This ring is the standing half of a slewing bearing under a guided vehicle. A drive wheel module hangs from it and steers by walking a pinion round it. Heights are measured down from the vehicle's mounting face.

- Vehicle: eight M8 screws on a 186 mm circle, one of them at 0°, the way the travel motor points when the wheel runs straight.
- Balls: 45 of 8 mm on a 154 mm circle, 12.5 mm down, to be touched at 45° above and below.
- Inner ring: 152 mm outside, with rubber lips that reach to 156.6 mm.
- Steering pinion: 22 teeth, module 2.5, axis 137.5 mm from the ring's, teeth from 7 to 20 mm down.
- Cam ring, 4 mm thick, fixed underneath: eight M4 on a 198 mm circle, midway between the M8 screws, and two 8 mm pins at 95 mm radius, at ±124°.
- A turning plate passes 26 mm down. Its 12 mm stop pin, at 85 mm radius, stands up to 20.8 mm down, inside the cam ring.
- Loads: 6,870 N thrust, 368 N m tilt, 2.9 kN at the teeth.
- 400 a year, in dust, greased.

The pinion fixes the teeth: 2 x 137.5/2.5 - 22 = 88. Gear and raceway in one piece save a joint, so I choose 42CrMo4, quenched and tempered, turned and hobbed, with the raceway induction-hardened and ground.

The raceway is a pointed arch. Its two flanks touch each ball at 45°, so a single row takes thrust and tilt. The 156 mm bore leaves 2 mm to the inner ring and squeezes the rubber lips by 0.3 mm.

The teeth are 14 mm wide, from 4 to 18 mm down, and share 11 mm with the pinion. The root stress is about 2,909/(11 x 2.5 x 0.44) = 240 MPa, which the tempered steel carries without hardened teeth.

The ring is 20.5 mm high. That holds 12 mm of M8 thread with its drill run-out and leaves 1.5 mm between cam and turning plate, and 0.3 mm between the ring and the stop pin. The M4 threads and pin holes enter from below, between the M8 holes.

The model, in CadQuery:

```python
"""Outer ring. z is the height above the floor; the vehicle's mounting face lies at z = 253 (TOP)."""

import math
import cadquery as cq


def at_angle(radius, angle):
    return (radius * math.cos(math.radians(angle)), radius * math.sin(math.radians(angle)))


def polar(diameter, count, start=0):
    return [at_angle(diameter / 2, start + k * 360 / count) for k in range(count)]


PITCH = {2.5: 0.45, 3: 0.5, 4: 0.7, 5: 0.8, 6: 1, 8: 1.25}  # ISO 261 coarse
TAP_DRILL = {2.5: 2.05, 3: 2.5, 4: 3.3, 5: 4.2, 6: 5, 8: 6.8}
RUN_OUT = 3  # pitches of drilled hole under a blind thread
TOP = 253
STEER_MODULE = 2.5
RING_TEETH = 88
STEER_BACKLASH = 0.08
RING_TIP_D = STEER_MODULE * (RING_TEETH + 2)
RING_D, RING_BORE, RING_LOW, TEETH_LOW, TEETH_TOP = 212, 156, 232.5, 235, 249
MOUNT_HOLES, MOUNT_DEPTH = polar(186, 8), 12  # 8 x M8 on PCD 186, to the vehicle
RACE_D = 154
RACE_Z = 240.5
GROOVE_R, FLANK_R = 4.02, 4.24  # a pointed arch: its flanks touch the ball at 45 degrees, so far from the ball's middle
FLANK_SHIFT = (FLANK_R - GROOVE_R) * math.sin(math.radians(45))
CAM_HOLES, CAM_THREAD = polar(198, 8, 22.5), 8
CAM_DOWELS = [at_angle(95, 124), at_angle(95, -124)]
CAM_DOWEL = 8
CAM_DOWEL_DEEP = 11
OUTER_RING = [(RING_BORE, RING_LOW, 0.5), (RING_D, RING_LOW, 0.5), (RING_D, TEETH_LOW), (RING_TIP_D, TEETH_LOW, 0.5),
              (RING_TIP_D, TEETH_TOP, 1.5), (RING_D, TEETH_TOP), (RING_D, TOP, 1), (RING_BORE, TOP, 0.8)]


def broken(corners):
    """The outline (radius, z) of a turned piece, with its chamfers."""
    points, out = [cq.Vector(c[0] / 2, c[1]) for c in corners], []
    for k, corner in enumerate(corners):
        here, near = points[k], (points[k - 1], points[(k + 1) % len(points)])
        out += [here + (p - here).normalized() * corner[2] for p in near] if len(corner) > 2 else [here]
    return [(p.x, p.y) for p in out]


def turned(outline):
    return outline.close().revolve(360, (0, 0, 0), (0, 1, 0))


def raceway():
    middle = RACE_D / 2 - FLANK_SHIFT
    half_width = math.sqrt(FLANK_R**2 - FLANK_SHIFT**2)
    height = FLANK_R - FLANK_SHIFT
    return turned(
        cq.Workplane("XZ")
        .moveTo(middle - half_width, RACE_Z)
        .threePointArc((middle, RACE_Z + height), (middle + half_width, RACE_Z))
        .threePointArc((middle, RACE_Z - height), (middle - half_width, RACE_Z))
    )


def flank(module, teeth, thinning, low_d, high_d):
    """Radius and angle from the tooth's middle along a 20 degree involute flank."""
    pressure = math.radians(20)
    base = module * teeth / 2 * math.cos(pressure)
    half = (math.pi / 2 - thinning / module) / teeth + math.tan(pressure) - pressure
    first, last = (math.sqrt(max((d / 2 / base) ** 2 - 1, 0)) for d in (low_d, high_d))
    rolls = [first + (last - first) * k / 5 for k in range(6)]
    return [(base * math.hypot(1, roll), math.degrees(half - roll + math.atan(roll))) for roll in rolls]


def tooth_gaps(module, teeth, z, height, thinning=0):
    """All that lies outside a gear with a tooth on +x. Its tips stand over the blank, which gives them their diameter."""
    root_d = module * (teeth - 2.5)
    side = flank(module, teeth, thinning, root_d, module * (teeth + 2.1))
    step, foot = 360 / teeth, side[0][1]
    gaps = cq.Workplane("XY", origin=(0, 0, z)).circle(module * (teeth / 2 + 3))
    for k in range(teeth):
        rising, falling = ([at_angle(r, k * step + way * a) for r, a in side] for way in (-1, 1))
        gaps = (
            gaps.spline(rising)
            .lineTo(*falling[-1])
            .spline(falling[::-1])
            .threePointArc(at_angle(root_d / 2, (k + 0.5) * step), at_angle(root_d / 2, (k + 1) * step - foot))
        )
    return gaps.close().extrude(height)


def tapped(points, z, way, size, depth):
    """Threaded holes from the face at z; way is 1 for upwards and -1 for downwards."""
    holes = cq.Workplane("XY", origin=(0, 0, z)).pushPoints(points)
    thread = holes.circle(size / 2).extrude(way * depth)
    drill = holes.circle(TAP_DRILL[size] / 2).extrude(way * (depth + RUN_OUT * PITCH[size]))
    return thread.union(drill)


def pointed(diameter, depth):
    """A blind hole, upwards from the origin, that ends in the 118 degree point of its drill."""
    radius = diameter / 2
    tip = depth + radius / math.tan(math.radians(59))
    return turned(cq.Workplane("XZ").polyline([(0, 0), (radius, 0), (radius, depth), (0, tip)]))


ring = (
    turned(cq.Workplane("XZ").polyline(broken(OUTER_RING)))
    .cut(raceway())
    .cut(tooth_gaps(STEER_MODULE, RING_TEETH, RING_LOW, TOP - RING_LOW, thinning=STEER_BACKLASH))
    .cut(tapped(MOUNT_HOLES, TOP, -1, 8, MOUNT_DEPTH))
    .cut(tapped(CAM_HOLES, RING_LOW, 1, 4, CAM_THREAD))
)
for x, y in CAM_DOWELS:
    ring = ring.cut(pointed(CAM_DOWEL, CAM_DOWEL_DEEP).translate((x, y, RING_LOW)))

result = ring
```
